Spatter burns through rubber conduits. On our robot's lower arm two of them run side by side, held by three plastic clamps, and the stretch between the outer clamps needs a shield.

Datum is the middle clamp's centre, measured along the arm. The clamps stand at −172, 0 and +172 mm. Each is 55 mm wide, 44 mm long and 24 mm high above the arm's flat face, with 2 mm chamfers along its top edges. The shield shares the clamps' M5 screws at −160, −12, +12 and +160 mm, on the centreline. The outermost screws, at ±184 mm, hold the clamps by themselves and must stay free, with heads 9.5 mm across.

It moves with the arm, so keep it light. People will touch it. One per robot, 300 a year.

A channel over the clamps shields the conduits from above and from both sides. It is laser cut from 2 mm 5052-H32, which bends well and weighs about 0.2 kg here, then bent and painted. Its edges are broken, since hands reach them.

It is 61 mm wide outside and 57 inside, which leaves 1 mm beside the clamps. The bends are 2 mm inside and sit over the clamps' chamfers, so the web lies flat on top. The legs are 22 mm deep and end 2 mm above the arm. The screws therefore press the channel on the clamps and never on the paint.

The length is 340 mm. Each end stops at 170 mm, about 9 mm short of the outermost screw heads, and still leaves 7 mm of sheet beyond its own last hole. Four 5.5 mm holes take the shared screws.

The model, in build123d:

```python
"""Conduit duct. The channel over the conduits, which ends on the outer clamps.

y runs along the arm from the middle clamp's centre, and z = 0 is the clamps' top, 24 above the arm.
CLAMPS_Z and CLAMP_BOLTS are measured from the arm's shoulder axis.
"""

from build123d import *

def shifted(points, about):
    return [(a + about[0], b + about[1]) for a, b in points]


CLEAR = {3: 3.4, 4: 4.5, 5: 5.5, 6: 6.6, 8: 9, 10: 11, 12: 13.5}
CLAMP, CLAMP_HOLES, CLAMPS_Z = (55, 44, 24), 12, (142, 314, 486)
CLAMP_BOLTS = [(0, z + s * CLAMP_HOLES) for z in CLAMPS_Z for s in (-1, 1)]
DUCT_W, DUCT_T = 61, 2
WAYS = {"+X": (1, 0, 0), "-X": (-1, 0, 0), "+Y": (0, 1, 0), "-Y": (0, -1, 0), "+Z": (0, 0, 1), "-Z": (0, 0, -1)}
ACROSS = {"X": (0, 1, 0), "Y": (1, 0, 0), "Z": (1, 0, 0)}
MIDDLE = [(0, 0)]
BELOW = (Align.CENTER, Align.CENTER, Align.MAX)
CUT = Mode.SUBTRACT


def on(way, at, points=MIDDLE):
    """A place at each point of a face, its z looking out of the face."""
    k = "XYZ".index(way[1])
    return [Plane((*p[:k], at, *p[k:]), x_dir=ACROSS[way[1]], z_dir=WAYS[way]).location for p in points]


def bore(way, at, d, depth, points=MIDDLE):
    with Locations(*on(way, at, points)):
        Cylinder(d / 2, depth, align=BELOW, mode=CUT)


def block(x0, x1, y0, y1, corner=0, mode=Mode.ADD):
    """A rectangle between four edges."""
    with Locations(((x0 + x1) / 2, (y0 + y1) / 2)):
        if corner:
            RectangleRounded(x1 - x0, y1 - y0, corner, mode=mode)
        else:
            Rectangle(x1 - x0, y1 - y0, mode=mode)


half, t, leg = DUCT_W / 2, DUCT_T, CLAMP[2] - 2
with BuildPart() as part:
    with BuildSketch(Plane.XZ) as section:
        block(-half, half, -leg, t)
        fillet(section.vertices().group_by(Axis.Y)[-1], 2 * t)
        with BuildSketch(mode=CUT) as inside:
            block(t - half, half - t, -leg - 1, 0)
            fillet(inside.vertices().group_by(Axis.Y)[-1], t)
    extrude(amount=(CLAMPS_Z[2] - CLAMPS_Z[0]) / 2 - 2, both=True)
    bore("+Z", t, CLEAR[5], t, shifted(CLAMP_BOLTS[1:-1], (0, -CLAMPS_Z[1])))

result = part.part
```
